In a drone's outrunner motor this part carries the magnet ring round the stator and turns the propeller, at up to 15,100 rpm and 1.27 N m, while cooling air must pass through it. With z measured up the axis from the motor's mounting face, it meets a bonded steel ring of 45 mm bore and 49 mm outside diameter whose top is at z = 28.5, 14 magnets 8.2 mm wide that end at z = 24.5 inside that ring and need even spacing, a shaft with a pressed 7 mm seat above a shoulder at z = 29.5, and the flat 22 mm hub of a plastic propeller, clamped down at z = 36. The 42 mm stator reaches z = 24 and its coils z = 27 within a radius of 20 mm; 8,000 are made a year.

Concentricity decides the process: spigot, bore and seat are turned from 7075 bar, and milling adds the rest.

A spigot of 44.95 mm enters the ring with 0.05 mm for glue, and a shoulder at z = 28.5 sits on the ring's end. Its 43 mm bore clears the stator by 0.5 mm. Below it hangs a comb with 14 notches of 8.4 mm, which spaces the magnets without a separate jig.

The roof's underside is at z = 29.5, 2.5 mm over the coils. Six windows let air through and leave spokes 3.5 mm wide. At 1.27 N m each spoke passes less than 20 N, because the thrust goes down the shaft.

On the propeller's seat, 36 radial teeth between radius 8 and 11 mm bite into the plastic hub. They carry 1,270 / 9.5 = 134 N round the axis, so the drive doesn't rely on friction under the nut.

The model, in CadQuery:

```python
"""Bell. With ring, magnets and shaft fitted, it is balanced to 0.5 g mm with putty under its roof"""

import math
import cadquery as cq

LEAD_IN = 0.3
GLUE_PLAY = 0.05
POLES = 14
STATOR_D = 42
AIR_GAP = 0.3
MAGNET_T = 1.2
BELL_D = 49
RING_TOP = 28.5
RING_BORE = STATOR_D + 2 * (AIR_GAP + MAGNET_T)
SPIGOT_Z, SPIGOT_BORE, BELL_ROOF = 24.5, 43, 29.5
COMB_H, COMB_NOTCH = 2, 8.4  # teeth under the spigot space the magnets
KNURLS, KNURL_DEPTH, KNURL_FROM, KNURL_BITE = 36, 0.6, 8, 0.2  # radial teeth on the seat bite into the propeller's hub
BELL_RIM = 32
BELL_CONE = 35
BELL_TOP = 36
BELL_BOSS_D = 22
BELL_CHAMFER = 1
SPOKES, SPOKE_W, WINDOW_IN, WINDOW_OUT, WINDOW_R = 6, 3.5, 12, 21, 2.2
SHAFT_SEAT_D = 7


def turned(x, y, angle):
    a = math.radians(angle)
    return x * math.cos(a) - y * math.sin(a), x * math.sin(a) + y * math.cos(a)


def revolved(profile):
    """A solid of revolution about z, from its half section (radius, z)."""
    return cq.Workplane("XZ").polyline(profile).close().revolve(360, (0, 0), (0, 1))


def bell_window():
    """One opening between two spokes."""
    half = SPOKE_W / 2
    x_in, y_in = turned(math.sqrt(WINDOW_IN**2 - half**2), -half, 180 / SPOKES)
    x_out, y_out = turned(math.sqrt(WINDOW_OUT**2 - half**2), -half, 180 / SPOKES)
    return (
        cq.Workplane("XY", origin=(0, 0, SPIGOT_Z))
        .moveTo(x_in, -y_in)
        .threePointArc((WINDOW_IN, 0), (x_in, y_in))
        .lineTo(x_out, y_out)
        .threePointArc((WINDOW_OUT, 0), (x_out, -y_out))
        .close()
        .extrude(BELL_TOP - SPIGOT_Z)
        .edges("|Z")
        .fillet(WINDOW_R)
    )


def knurl_groove():
    """A 90 degree groove along x, from the propeller's seat down."""
    start = cq.Workplane("YZ", origin=(KNURL_FROM, 0, 0))
    groove = (
        start.polyline([(-KNURL_DEPTH, 0), (0, -KNURL_DEPTH), (KNURL_DEPTH, 0)])
        .close()
        .extrude(WINDOW_IN - KNURL_FROM)
    )
    end = (
        cq.Workplane("YZ", origin=(KNURL_FROM, 0, 0))
        .polyline([(0, 0), (0, -KNURL_DEPTH), (KNURL_DEPTH, 0)])
        .close()
        .revolve(180, (0, 0), (0, 1))
    )
    return groove.union(end)


spigot, bore, rim, boss, lead = (RING_BORE - GLUE_PLAY) / 2, SHAFT_SEAT_D / 2, BELL_D / 2, BELL_BOSS_D / 2, LEAD_IN
window, groove, tips, hollow = bell_window().val(), knurl_groove().val(), SPIGOT_Z - COMB_H, BELL_TOP - KNURL_BITE

windows = cq.Workplane("XY").polarArray(0, 0, 360, SPOKES).eachpoint(lambda loc: window.moved(loc), True)
notches = (
    cq.Workplane("XY", origin=(0, 0, tips))
    .polarArray(spigot, 0, 360, POLES)
    .rect(6, COMB_NOTCH)
    .extrude(COMB_H)
)
knurls = (
    cq.Workplane("XY", origin=(0, 0, BELL_TOP))
    .polarArray(0, 0, 360, KNURLS)
    .eachpoint(lambda loc: groove.moved(loc), True)
)

bell = revolved([
    (SPIGOT_BORE / 2, tips), (spigot - lead, tips), (spigot, tips + lead), (spigot, RING_TOP), (rim, RING_TOP),
    (rim, BELL_RIM - BELL_CHAMFER), (rim - BELL_CHAMFER, BELL_RIM), (boss, BELL_CONE), (boss, BELL_TOP), (KNURL_FROM + 0.5, BELL_TOP),
    (KNURL_FROM, hollow), (bore, hollow), (bore, BELL_ROOF + lead), (bore + lead, BELL_ROOF), (SPIGOT_BORE / 2, BELL_ROOF)])

result = bell.cut(windows).cut(notches).cut(knurls)
```
